A camping tripod has a cast hub with three pockets for its legs. This plate closes the hub and anchors three removable arms that carry the pan. Radii are from the hub's axis, heights from the plate's upper face.

- Hub: three limbs at 120°, 46 mm wide and 57.5 mm long, with 5 mm corners. Each has an open pocket from 19 to 53.7 mm radius.
- Fixing points: three M4 threads at 20.5 mm radius, midway between the limbs.
- Each arm has two upright flanges, 1.5 mm thick and 30 mm over their outsides. They pass through the plate between 24.3 and 43.7 mm radius.
- Claws on the flanges reach inward under the plate to 20 mm radius; their upper edge is 3.3 mm down. A heel bears on top at 44 to 47 mm.
- Worst load: each arm's claws pull up with 245 N together.
- Arms go in and out by hand. Rain and hot fat.
- 3,000 a year.

The claws try to lift the plate close to its screws, so that is where I size it. Each claw pulls with about 122 N some 11 mm from the nearest screw. If a strip 10 mm wide carries that, 3 mm sheet sees 122 × 11 / 15 ≈ 90 MPa. At 2 mm it would be about 200 MPa, which is the yield of stainless 304. The claws leave room for 3.3 mm, so 3 mm fits with 0.3 mm of play.

The material is stainless 304, for fat and rain. At 3,000 a year a flat part with six slots is laser-cut and tumbled; it needs no die.

The slots are 2.2 mm wide for 1.5 mm flanges, so arms drop in by hand. They run from 24 to 44.3 mm radius, which leaves 0.3 mm at the inner end and 0.6 mm at the outer. The outline follows the hub and covers its pockets. Screw holes are 4.5 mm, and there is a 24 mm hole in the middle.

CAD program (CadQuery, mm):

```python
"""Top plate. Its lower face is on z = 0, its upper face on z = 3."""

import math

import cadquery as cq

PLATE_T = 3
HUB_R = 57.5
HUB_Y = 46
HUB_CORNER = 5
HUB_NOOK = 2
TOP_SCREW_R = 20.5
TOP_SCREW_D = 4
PLATE_BORE = 24
SLOT_IN, SLOT_OUT, SLOT_W = 24, 44.3, 2.2
ARM_T = 1.5
ARM_W = 30


def hub_outline():
    # two outer corners of each limb, then the nook before the next limb
    arm = [
        (HUB_R, -HUB_Y / 2),
        (HUB_R, HUB_Y / 2),
        (HUB_Y / 2 / math.tan(math.radians(60)), HUB_Y / 2),
    ]
    points = []
    for angle in (0, 120, 240):
        c, s = math.cos(math.radians(angle)), math.sin(math.radians(angle))
        points += [(x * c - y * s, x * s + y * c) for x, y in arm]
    return points


plate = (
    cq.Workplane("XY")
    .polyline(hub_outline())
    .close()
    .extrude(PLATE_T)
    .edges("|Z")
    .filter(lambda e: e.Center().Length > HUB_R)
    .fillet(HUB_CORNER)
    .edges("|Z")
    .filter(lambda e: e.Center().Length < HUB_R / 2)
    .fillet(HUB_NOOK)
)

plate = (
    plate.faces(">Z")
    .workplane(origin=(0, 0, 0))
    .hole(PLATE_BORE)
    .polarArray(TOP_SCREW_R, 60, 360, 3)
    .hole(TOP_SCREW_D + 0.5)
)

slots = (
    cq.Workplane("XY")
    .center((SLOT_IN + SLOT_OUT) / 2, 0)
    .rarray(1, ARM_W - ARM_T, 1, 2)
    .rect(SLOT_OUT - SLOT_IN, SLOT_W)
    .extrude(PLATE_T)
)
for angle in (0, 120, 240):
    plate = plate.cut(slots.rotate((0, 0, 0), (0, 0, 1), angle))

result = plate
```
